The control panel of a robotic mower needs a surround that traps the stop button and borders the keypad. Datum: rear axle's middle, x forward, y left, z up from the lawn, mm.

- It stands on the lid's flat top, z 204, and is held by four 2.9 mm screws from inside, at x 146 and 194, y -19.5 and 54.5. The lid's seats for them lie at z 199.
- Stop button: x 88 to 130, y -20 to 55, corners 11. Its flange, 1.8 wider, rests upward against z 209.5 with 3.3 N; it travels 4 down.
- Keypad platform on the lid: x 136 to 208, y -13 to 48, top z 211.8.
- Keypad film: 0.2 thick, x 136 to 208, y -21 to 55, corners 14, glued to both and flush at z 212.
- Neighbours: dial 88 across at (114.5,-76.6), cover 116 across at (204,-86).
- Rain runs in round the button and must get out. Full sun. 30,000 a year.

In full sun and in plain view, ASA keeps its colour and needs no paint. The frame is a shell 2.5 mm thick, moulded in a two-plate mould that parts at its foot, so no parting line crosses the top.

Its underside at z 209.5 is the button's upper stop. The opening leaves 0.35 mm round the button's outline, while the 1.8 mm flange stays trapped. Between the button and the keypad only a bar about 5 mm wide remains, which is enough for 3.3 N of spring load.

A recess 0.2 mm deep takes the film. The film laps onto the frame at both ends of the platform and covers the joint there. Four bosses reach 5 mm below the foot into the lid's seats, so no screw shows from outside. A notch 10 mm wide and 2 mm high in the left wall lets out the water that runs in round the button.

The model, in CadQuery:

```python
"""Console frame."""

import cadquery as cq

THIN = 2.5
LID_TOP = 204
CONSOLE_TOP = 212
FRAME, KEYPAD, STOP = (81, 214, -27, 62), (136, 208, -21, 55), (88, 130, -20, 55)
FILM_THICK = 0.2
PLATFORM_TOP = CONSOLE_TOP - FILM_THICK
STOP_X = (STOP[0] + STOP[1]) / 2
PLATFORM = (136, 208, -13, 48)
FRAME_SEATS = [(x, y) for x in (146, 194) for y in (-19.5, 54.5)]
TRIM_SEAT_Z = 199
SMALL = (2.9, 2.3, 3.3, 6.5)


def slab(bounds, r, z0, z1, inset=0, draft=0):
    """A prism that has the outline at z0 and narrows by its draft toward z1."""
    x0, x1, y0, y1 = bounds
    outline = cq.Sketch().rect(x1 - x0 - 2 * inset, y1 - y0 - 2 * inset)
    if r:
        outline = outline.vertices().fillet(r - inset).reset()
    return (
        cq.Workplane("XY", origin=((x0 + x1) / 2, (y0 + y1) / 2, z0))
        .placeSketch(outline)
        .extrude(z1 - z0, taper=draft)
    )


def frame_form(inset):
    return slab(FRAME, 20, LID_TOP - inset, CONSOLE_TOP - inset, inset, 3)


def frame_drain():
    """Lets out the water that runs in round the stop button"""
    return slab((STOP_X - 5, STOP_X + 5, FRAME[3] - 5, FRAME[3] + 2), 0, LID_TOP - 1, LID_TOP + 2, draft=5)


bosses = (
    cq.Workplane("XY", origin=(0, 0, TRIM_SEAT_Z))
    .pushPoints(FRAME_SEATS)
    .circle(SMALL[3] / 2)
    .extrude(CONSOLE_TOP - 2 - TRIM_SEAT_Z, taper=-0.7)
)
pilots = (
    cq.Workplane("XY", origin=(0, 0, TRIM_SEAT_Z - 0.2))
    .pushPoints(FRAME_SEATS)
    .circle((SMALL[1] + 0.1) / 2)
    .extrude(CONSOLE_TOP - THIN - TRIM_SEAT_Z + 0.2, taper=0.5)
)

result = (
    frame_form(0)
    .faces(">Z").edges().fillet(1.5)
    .cut(frame_form(THIN))
    .union(bosses)
    .cut(frame_drain())
    .cut(pilots)
    .cut(slab(STOP, 11, CONSOLE_TOP - 4, CONSOLE_TOP + 1, -0.35))
    .cut(slab(PLATFORM, 8, CONSOLE_TOP - 4, CONSOLE_TOP + 1, -0.3))
    .cut(slab(KEYPAD, 14, PLATFORM_TOP, CONSOLE_TOP + 1, -0.8))
)
```
